The corner upright of a wheeled hospital child cot. It joins the end frame, the platform and a castor. 2400 a year.

Heights are from the floor.

- Two horizontal cross tubes, 25 mm in diameter, are welded to its inner face at 664 and 1274 mm. The welds seal their ends, so hot air must be able to leave them.
- Two 20 mm stubs are welded to the opposite face, centred at 121 and 1286 mm.
- A solid tongue, 14 wide and 30 high, is welded on at right angles to these, its underside at 597 mm. It carries the platform.
- The castor's hexagon ends at 102 mm. Its expanding stem needs a 27 mm bore up to 162 mm. Its wheel stands up to 32 mm off the post's axis.
- Loads: 900 N down; 200 N lengthwise at floor level, in the tongue's direction.
- Wiped with disinfectant daily. The top will be closed by a push-in plug.

The castor stem settles the bore at 27 mm, so the choice left is the wall. The sill load bends the post most just under the tongue: 200 N x 597 mm = 119 N m. In 30 x 1.5 mm tube (912 mm³) that is 131 MPa, comfortable for S355. The 900 N, 32 mm off the axis at the wheel, brings the total to 169 MPa.

The tube starts on the castor's hexagon at 102 mm and ends at 1305 mm, 9 mm above the upper stub, which leaves room for its weld. Both ends stay open for the stem and the plug.

At 664 and 1274 mm a 5 mm hole goes through the inner wall only. Each opens into a cross tube and lets its air out during welding and baking. The holes are covered by the cross tubes, so no dirt gets in.

The post is sawn from stock, drilled in a jig, welded into the end frame and powder coated with it.

The part in FreeCAD (millimetres):

```python
"""Post."""

import FreeCAD as App
import Part
from FreeCAD import Vector

POST_D, POST_WALL = 30, 1.5
CASTOR_H, POST_TOP = 102, 1305
RAIL_SPAN = 610  # from the lower cross tube to the upper
CROSS_Z = 664
VENT_D = 5  # vents of the closed tubes

vents = [
    Part.makeCylinder(VENT_D / 2, POST_D, Vector(0, 0, z), Vector(0, 1, 0))
    for z in (CROSS_Z, CROSS_Z + RAIL_SPAN)
]

base = Vector(0, 0, CASTOR_H)
height = POST_TOP - CASTOR_H
outer = Part.makeCylinder(POST_D / 2, height, base)
bore = Part.makeCylinder(POST_D / 2 - POST_WALL, height, base)

result = outer.cut(bore).cut(vents)
Part.show(result)
```
